Closes the back of a servo motor over its encoder and carries two small connectors. Heights are measured rearward from the seat it stands on.
- Seat: a round spigot 75.96 mm across and 5 mm long, with an O-ring; four M4 screws on a 92 mm circle at 45° reach 6 mm into the seat.
- Encoder: 41 mm across, its socket up to 20.2 mm high. Leads loop round it, out to 60 mm across.
- Connectors: one on top, one at 90° to it. Each has a flange 22 mm square and 1.6 mm thick, M2.5 x 6 screws on a 16 mm square, and a tail 11 mm across and 9 mm long. A 1.5 mm flat gasket lies under each.
- Hose-proof, and with its plugs mated also dust-tight and tight under 1 m of water for half an hour (IP67); must come off without disturbing the encoder.
- No more than 24 mm high, within a 130 mm square.
- 10,000 a year.

A cup with ears and two flat pads is a natural die casting, and A380 fills the 2.5 mm roof. At 24 mm high it clears the encoder's socket by 1.3 mm. The rim is bored to 76 mm to slip over the spigot and press on its O-ring. Four ears, 4 mm thick, keep the screws outside the seal.

The pads lie 45 mm from the axis and are 25 mm wide, to carry the flanges. Their finished faces have no draft, so they are cast 0.5 mm proud at the roof and 1.1 mm at the rim, which gives the die its 1.5°, and are then milled flat. The metal there is thick enough for blind M2.5 threads, 5.2 mm deep, so no screw opens a way in. A recess 1.2 mm deep takes each gasket and squeezes it by a fifth when the flange meets metal.

The tails reach in to 36 mm from the axis, well outside the encoder's 20.5 mm. The space between takes the looped leads, which let the cover be drawn off before the plugs are pulled.

The model, in FreeCAD:

```python
"""Encoder cover. Die casting"""

import math
import FreeCAD as App
import Part
from FreeCAD import Vector

LEAD_IN = 0.5
DRAFT = 1.5
CORE_DRAFT = 3
PITCH = {2.5: 0.45, 3: 0.5, 4: 0.7, 5: 0.8}
CLEARANCE = {2.5: 2.9, 3: 3.4, 4: 4.5, 5: 5.5}
GASKET_GAP = 1.2
SPIGOT_L = 5
SCREW_BOSS_D = 9
COVER_Z = 155
COVER_BORE = 76
COVER_SCREW_PCD = 92
BODY_L, COVER_D, COVER_ROOM, COVER_WALL, COVER_R, EAR_T = 179, 82, 75, 2.5, 4, 4
COVER_L = BODY_L - COVER_Z
PAD_W, PAD_Y, SIGNAL_Z, BRAKE_PAD_TURN = 25, 45, 166.5, -90  # two pads, for the signal and the brake receptacle
SIGNAL_HOLES = 16
SIGNAL_TAIL_D = 11
SIGNAL_THREAD = 5.2
SIGNAL_RECESS_D = 17.5
TAIL_ROOM = 1

ORIGIN, Z_AXIS = Vector(0, 0, 0), Vector(0, 0, 1)


def polar(d, turn):
    """The point on a circle of diameter d."""
    return d / 2 * math.cos(math.radians(turn)), d / 2 * math.sin(math.radians(turn))


def ring_of(d, count, turn=0):
    return [polar(d, turn + 360 * k / count) for k in range(count)]


def corners(w, h):
    return [(-w / 2, -h / 2), (w / 2, -h / 2), (w / 2, h / 2), (-w / 2, h / 2)]


def lean(height, angle=DRAFT):
    """What a drafted wall loses over its height."""
    return height * math.tan(math.radians(angle))


COVER_HOLES = ring_of(COVER_SCREW_PCD, 4, 45)


def outline(points):
    """A closed wire through points."""
    return Part.makePolygon(points + points[:1])


def section(points):
    """Half a section as (radius, z), revolved about z."""
    face = Part.Face(outline([Vector(r, 0, z) for r, z in points]))
    return face.revolve(ORIGIN, Z_AXIS, 360)


def round_rim(solid, z, radius):
    """Rounds the circular edge at height z."""
    return solid.makeFillet(radius, [e for e in solid.Edges if abs(e.CenterOfMass.z - z) < 0.01])


def drilled_depth(d, thread):
    """How deep a blind tapped hole is drilled."""
    return thread + 2 * PITCH[d]


def tapped(d, thread):
    """A blind tapped hole from z = 0 downward, standing 1 mm proud for a clean cut."""
    core, deep = (d - PITCH[d]) / 2, drilled_depth(d, thread)
    return section([(0, 1), (d / 2, 1), (d / 2, -thread), (core, -thread), (core, -deep), (0, -deep - lean(core, 20))])


def ear():
    """A drafted screw ear on the x axis, with a round outer end."""
    r, x = SCREW_BOSS_D / 2 + 0.5, COVER_SCREW_PCD / 2
    top_r = r - lean(EAR_T, CORE_DRAFT)
    inner = x - SCREW_BOSS_D
    web = Part.Face(outline([Vector(inner, -r, 0), Vector(inner, r, 0),
                             Vector(inner, top_r, EAR_T), Vector(inner, -top_r, EAR_T)]))
    web = web.extrude(Vector(SCREW_BOSS_D, 0, 0))
    end = Part.makeCone(r, top_r, EAR_T, Vector(x, 0, 0), Z_AXIS, 180)
    end.rotate(Vector(x, 0, 0), Z_AXIS, -90)
    return web.fuse(end).removeSplitter()


def cover_blank(pad_y=PAD_Y, pad_draft=0):
    """The cup with its ears and the pads for the two receptacles. z = 0 is its rim."""
    outer, room, roof, bored = COVER_D / 2, COVER_ROOM / 2, COVER_L - COVER_WALL, SPIGOT_L + LEAD_IN
    cup = section([(0, 0), (outer, 0), (outer - lean(COVER_L), COVER_L), (0, COVER_L)])
    cup = round_rim(cup, COVER_L, COVER_R)
    ears = [ear().rotated(ORIGIN, Z_AXIS, 45 + 90 * k) for k in range(4)]
    pad = Part.makeLoft([outline([Vector(-w, COVER_D / 3, z), Vector(w, COVER_D / 3, z), Vector(w, y, z), Vector(-w, y, z)])
                         for w, y, z in ((PAD_W / 2, pad_y, 0), (PAD_W / 2 - lean(COVER_L), pad_y - pad_draft, COVER_L - 1))],
                        True, True)
    pads = [pad.rotated(ORIGIN, Z_AXIS, turn) for turn in (0, BRAKE_PAD_TURN)]
    cavity = section([(0, 0), (room, 0), (room, bored), (room - lean(roof - bored), roof), (0, roof)])
    cavity = round_rim(cavity, roof, COVER_R - 1.5)
    return cup.multiFuse(ears + pads).removeSplitter().cut(cavity)


bore, bored = COVER_BORE / 2, SPIGOT_L + LEAD_IN
top = App.Placement(Vector(0, PAD_Y, SIGNAL_Z - COVER_Z), App.Rotation(Vector(1, 0, 0), -90))
pads = [App.Placement(ORIGIN, App.Rotation(Z_AXIS, turn)) * top for turn in (0, BRAKE_PAD_TURN)]

cover = cover_blank()
cover = cover.cut(section([(0, 0), (bore + LEAD_IN, 0), (bore, 2 * LEAD_IN), (bore, bored), (0, bored)]))

holes = [Part.makeCylinder(CLEARANCE[4] / 2, EAR_T + 2, Vector(x, y, -1)) for x, y in COVER_HOLES]
tail = Part.makeCylinder((SIGNAL_TAIL_D + TAIL_ROOM) / 2, PAD_W / 2, Vector(0, 0, -PAD_W / 2))
recess = Part.makeCylinder(SIGNAL_RECESS_D / 2, GASKET_GAP + 1, Vector(0, 0, -GASKET_GAP))
receptacle = tail.fuse(recess)
screw = tapped(2.5, SIGNAL_THREAD)
for pad in pads:
    holes.append(receptacle.transformed(pad.toMatrix()))
    for x, y in corners(SIGNAL_HOLES, SIGNAL_HOLES):
        holes.append(screw.transformed((pad * App.Placement(Vector(x, y, 0), App.Rotation())).toMatrix()))
for hole in holes:
    cover = cover.cut(hole)

result = cover.removeSplitter()
Part.show(result)
```
